Part of a welded carriage that carries a loading arm and its roller table along a track. Three identical members lie across the two long beams.

- Long beams: 60 wide, centres at x = ±250, tops at z = 0.
- Carried at z = 100: table girders with feet from x = ±385 to ±455, or, on the front member, two portal leg seats centred at x = ±530, each 130 long in x. Their screws pass 80 mm to either side of the member's centreline and come out below the seats, so that space must stay free.
- Worst load: 12 kN down on one leg seat, with the arm swung over that corner.
- Width limit: x = ±650.
- Everything is joined permanently and painted afterwards.
- 180 a year.

The load sits outside the long beams, so this is an overhanging beam. From the long beam's outer face at 280 to the leg's middle at 530 is 250 mm, and 12 kN there makes 3.0 kN m.

A 100 × 100 × 6 box in S355 has a section modulus of about 64,000 mm³, so it sees 47 MPa. Its height fills the 100 mm between the levels with no packing. Its half width of 50 leaves the leg screws, 80 out, free on both sides. A closed section also resists twist when a leg pushes off centre.

The piece is simply sawn square to 1,200 mm. Each half is then 600 long, which supports the leg seat to its outer edge at 595 and stays inside the width limit. It has no holes, since everything is welded on.

CAD program (CadQuery, mm):

```python
"""Cross beam, drawn from its end at x = 0 and about its axis; on the carriage that end lies at x = -600, and the axis at z = 50."""

import cadquery as cq

CROSS_BEAM = (100, 100, 6)
CROSS_L = 1200


def box_bar(size, length):
    """Box section along x."""
    w, h, wall = size
    bore = (
        cq.Workplane("YZ")
        .rect(w - 2 * wall, h - 2 * wall)
        .extrude(length)
        .edges("|X")
        .fillet(wall / 2)
    )
    return (
        cq.Workplane("YZ")
        .rect(w, h)
        .extrude(length)
        .edges("|X")
        .fillet(1.5 * wall)
        .cut(bore)
    )


beam = box_bar(CROSS_BEAM, CROSS_L)

result = beam
```
